- Purpose: a reference face on a robot's lower arm. A fitter holds a precision frame level against it to check that the arm stands upright.
- Seat: a machined flat on the arm's aluminium hub, parallel to the arm's axis, about 32 mm along the arm and 66 across it.
- The flat has two M6 threads, 12 deep and 18 apart, in line across the arm and centred on the part.
- The reference face must be parallel to the seat, and nothing may stand above it.
- The arm is 600 mm long between its joints, so a small tilt counts.
- It meets spatter, dust and knocks from the level.
- Two per robot, one on each flank: 3,000 a year.

A tilt of 0.01 mm over a face 28 mm high moves the far end of a 600 mm arm by 0.01 / 28 × 600 = 0.2 mm. The face should therefore fill the flat along the arm, and it has to stay true when a level knocks it.

The block is C45, milled on both faces, tumbled and blackened. It measures 42 across the arm, 28 along it and 20 high. The 28 leaves about 2 mm of the flat free at each end, so the block cannot rock on an edge. The upright corners have a radius of 3.

Two 6.6 holes, 18 apart, take M6 screws. Their seats are sunk 9 mm, so the 6 mm high heads stay 3 mm below the reference face. The 11 mm left under the heads lets a 20 mm screw reach 9 mm into the aluminium.

CAD program (build123d, mm):

```python
"""Zeroing block."""

from math import acos, atan2, cos, degrees, radians, sin, tan
from types import SimpleNamespace as Sizes
from build123d import *

LEAD_IN = 0.5
SLAB_CUTTER = 80
PITCH = {3: 0.5, 4: 0.7, 5: 0.8, 6: 1, 8: 1.25, 10: 1.5, 12: 1.75, 16: 2}
CLEARANCE = {3: 3.4, 4: 4.5, 5: 5.5, 6: 6.6, 8: 9, 10: 11, 12: 13.5, 16: 18}
HEAD = {3: 5.5, 4: 7, 5: 8.5, 6: 10, 8: 13, 10: 16, 12: 18, 16: 24}  # ISO 4762
X, Y, Z = Vector(1, 0, 0), Vector(0, 1, 0), Vector(0, 0, 1)


def facing(way, origin=(0, 0, 0), x=None):
    """A plane that looks along way."""
    return Plane(origin, x_dir=x or (Y if abs(Vector(way).X) > 0.9 else X), z_dir=way)


def polar(radius, angle):
    return radius * cos(radians(angle)), radius * sin(radians(angle))


def corners(w, h, r=0, x=0, y=0):
    return [(x - w / 2, y - h / 2, r), (x + w / 2, y - h / 2, r), (x + w / 2, y + h / 2, r), (x - w / 2, y + h / 2, r)]


def outline(points, inset=0):
    """A face through corners (x, y, radius), anticlockwise, with its sides moved in by inset."""
    spots, ends, edges = [Vector(p[0], p[1]) for p in points], [], []
    for k, (spot, point) in enumerate(zip(spots, points)):
        a, b = (spot - spots[k - 1]).normalized(), (spots[(k + 1) % len(spots)] - spot).normalized()
        turn = atan2(a.cross(b).Z, a.dot(b))
        spot += Z.cross(a + b) * (inset / (1 + a.dot(b)))
        radius = point[2] and max(point[2] - (inset if turn > 0 else -inset), 1)
        leg = radius * tan(abs(turn) / 2)
        ends.append((spot - a * leg, spot + b * leg, a if radius else None))
    for k, (start, end, way) in enumerate(ends):
        edges.append(Edge.make_line(ends[k - 1][1], start))
        if way is not None:
            edges.append(Edge.make_tangent_arc(start, way, end))
    return Face(Wire(edges))


def band(circles, inset=0):
    """The face inside a band stretched anticlockwise round circles (x, y, radius)."""
    circles = [(Vector(x, y), r - inset) for x, y, r in circles]
    pairs = list(zip(circles, circles[1:] + circles[:1]))
    normals = [degrees(atan2((q - p).Y, (q - p).X) - acos((r - s) / (q - p).length)) for (p, r), (q, s) in pairs]
    edges = []
    for k, ((p, r), (q, s)) in enumerate(pairs):
        wrap = (normals[k] - normals[k - 1]) % 360
        edges.append(Edge.make_three_point_arc(*(p + polar(r, normals[k] - wrap * f) for f in (1, 0.5, 0))))
        edges.append(Edge.make_line(p + polar(r, normals[k]), q + polar(s, normals[k])))
    return Face(Wire(edges))


def oblong(length, width, x=0, y=0):
    return band([(x + side * (length - width) / 2, y, width / 2) for side in (-1, 1)])


def prism(face, start, end, on=Plane.XY):
    return Solid.extrude(on.offset(start) * face, on.z_dir * (end - start))


def turned(profile, on=Plane.XY):
    """A solid of revolution from corners (radius, height) or (radius, height, edge radius)."""
    return on * Solid.revolve(Plane.XZ * outline([(*p, 0)[:3] for p in profile]), 360, Axis.Z)


def feature(kind, name, on, size, depth=0, at=((0, 0),), rise=0, core=0, through=False):
    return Sizes(kind=kind, name=name, on=on, size=size, depth=depth, at=list(at), rise=rise, core=core, through=through)


def drilled(name, on, d, depth, at, **more):
    return feature("drill", name, on, d, depth, at, **more)


def spot_faced(name, on, d, rise, at):
    return feature("spot face", name, on, d, 0, at, rise)


def pilot_hole(cut):
    """Diameter and depth of the hole under a tap or reamer."""
    if cut.kind == "tap":
        return round(cut.size - PITCH[cut.size] + 0.01, 1), cut.core or cut.depth + (4 if cut.through else 2.5) * PITCH[cut.size]
    return round(cut.size) - 0.2, cut.depth + 1.5


def removed(cut):
    """The metal that a feature takes away."""
    solids = []
    for at in cut.at:
        if cut.kind == "slab":
            solids.append(prism(oblong(cut.size[0] + SLAB_CUTTER, SLAB_CUTTER, at[0], at[1] + (SLAB_CUTTER - cut.size[1]) / 2), -cut.depth, cut.rise, cut.on))
            continue
        if cut.kind in ("face", "pocket", "wall"):
            solids.append(prism(outline(corners(*cut.size, x=at[0], y=at[1])), -cut.depth, cut.rise, cut.on))
            continue
        if cut.kind == "slot":
            solids.append(prism(oblong(*cut.size, *at), -cut.depth, cut.rise + 0.01, cut.on))
            continue
        r, top = cut.size / 2, cut.rise + 0.01
        profile = [(0, -cut.depth), (r, -cut.depth), (r, top), (0, top)]
        if cut.kind == "groove":
            profile = [(max(x, cut.core / 2), z) for x, z in profile]
        if cut.kind == "seat":
            profile[2:3] = [(r, -LEAD_IN), (r + LEAD_IN, 0), (r + LEAD_IN, top)]
        if cut.kind in ("tap", "ream") and not cut.through:
            d, depth = pilot_hole(cut)
            profile[:1] = [(0, -depth - d / 2 * tan(radians(31 if cut.core else 20))), (d / 2, -depth), (d / 2, -cut.depth)]
        solids.append(turned(profile, cut.on.location * Pos(*at)))
    return solids


ZEROING_SCREWS = [(-9, 0), (9, 0)]
ZEROING_BLOCK = (42, 28, 20)  # its face, parallel to the lower arm's axis, takes a precision level that checks the zero of J2
ZEROING_CUTS = [spot_faced("screw seats", facing(Z, (0, 0, 11)), HEAD[6] + 1, ZEROING_BLOCK[2] - 11, ZEROING_SCREWS),
                drilled("screw holes", facing(Z, (0, 0, 11)), CLEARANCE[6], 11, ZEROING_SCREWS)]

with BuildPart() as gauge:
    with BuildSketch():
        RectangleRounded(*ZEROING_BLOCK[:2], 3)
    extrude(amount=ZEROING_BLOCK[2])
    for cut in ZEROING_CUTS:
        add(removed(cut), mode=Mode.SUBTRACT)

result = gauge.part
```
